Inside a blind riveter, a sleeve closes two toothed jaws on the rivet's mandrel and drags them back with up to 4,670 N. Measure from the sleeve's front end, backwards.

- **Jaws:** together they taper at 15 degrees a side from 5.4 mm at the tip to 8 mm, then run straight; 12 mm long. Closed, their tips stand 1.2 mm in front of the datum. Each must be able to move outwards by 1.1 mm.
- **Front:** a fixed 5.4 mm tail enters by up to 3.5 mm to push the jaws open.
- **Behind the jaws:** a 10 mm plunger and its spring, put in from the rear. Spent mandrels leave that way.
- **Pull:** through a 9.8 mm cross pin at 60 mm.
- **Outside:** the front slides in a 14.5 mm guide. The rear may reach 72 mm before it shows behind the frame.

Aluminium dust, a little oil. Yearly need: 100,000.

The jaws fix the inside. Spread by 1.1 mm each they measure 10.2 mm across, so the bore is 10.4 mm, which also lets the plunger slide. The cone narrows at 15 degrees a side to a 6.6 mm mouth, which leaves 0.6 mm round the tail.

The outside is 14 mm, 0.25 mm a side in the guide, so the wall is 1.8 mm. It is weakest across the 10 mm pin hole, where about 26 mm² remain: 4,670 / 26 = 180 MPa. Behind the hole, where the pin pulls, I leave 6 mm of metal; that makes the sleeve 71 mm long.

Turned from bar, about half the steel would become chips. At this number I extrude it cold from 16MnCr5. Bore and cone both open to the rear, so one mandrel can shape both. A punch alone can't: the bore goes 70 mm deep, 6.7 times its width, and in steel about 3 times is the limit. So a short, thick cup is punched first, and its wall is then extruded forwards over the mandrel to full length. Then it is cross drilled and case hardened, because the jaws slide on the cone under full load. The cone isn't ground; loose jaws find their own seat.

The model, in OpenSCAD:

```openscad
// Jaw case.

$fn = 96;

ARM = 14;
PIVOT_Y = 26;
CROSS_D = 10;
OPEN = 20.5;
NOSE_L = 45;
NOSE_FLOOR = 6;
CASE_D = 14;
CASE_BORE = 10.4;
CASE_L = 71;
CASE_MOUTH = 6.6;
MOUTH_L = 1;
CONE = 15;
CONE_END = MOUTH_L + (CASE_BORE - CASE_MOUTH) / 2 / tan(CONE);
CASE_Y = NOSE_FLOOR - NOSE_L + ARM * sin(OPEN) + 0.05;
MOUTH_FILLET = 0.6;
END_FILLET = 0.4;

// Quarter arc, counterclockwise from the angle start
function quarter(centre, r, start) = [
    for (i = [0 : $fn / 4])
        let (a = start + i * 360 / $fn)
        centre + r * [cos(a), sin(a)]
];

module case() {
    rotate_extrude()
        polygon(concat(
            [[CASE_MOUTH / 2, 0]],
            quarter([CASE_D / 2 - MOUTH_FILLET, MOUTH_FILLET], MOUTH_FILLET, -90),
            quarter([CASE_D / 2 - END_FILLET, CASE_L - END_FILLET], END_FILLET, 0),
            [
                [CASE_BORE / 2, CASE_L],
                [CASE_BORE / 2, CONE_END],
                [CASE_MOUTH / 2, MOUTH_L]
            ]
        ));
}

module cross_hole() {
    translate([0, 0, PIVOT_Y - CASE_Y])
        rotate([0, 90, 0])
            cylinder(d = CROSS_D, h = 2 * CASE_D, center = true);
}

difference() {
    case();
    cross_hole();
}
```
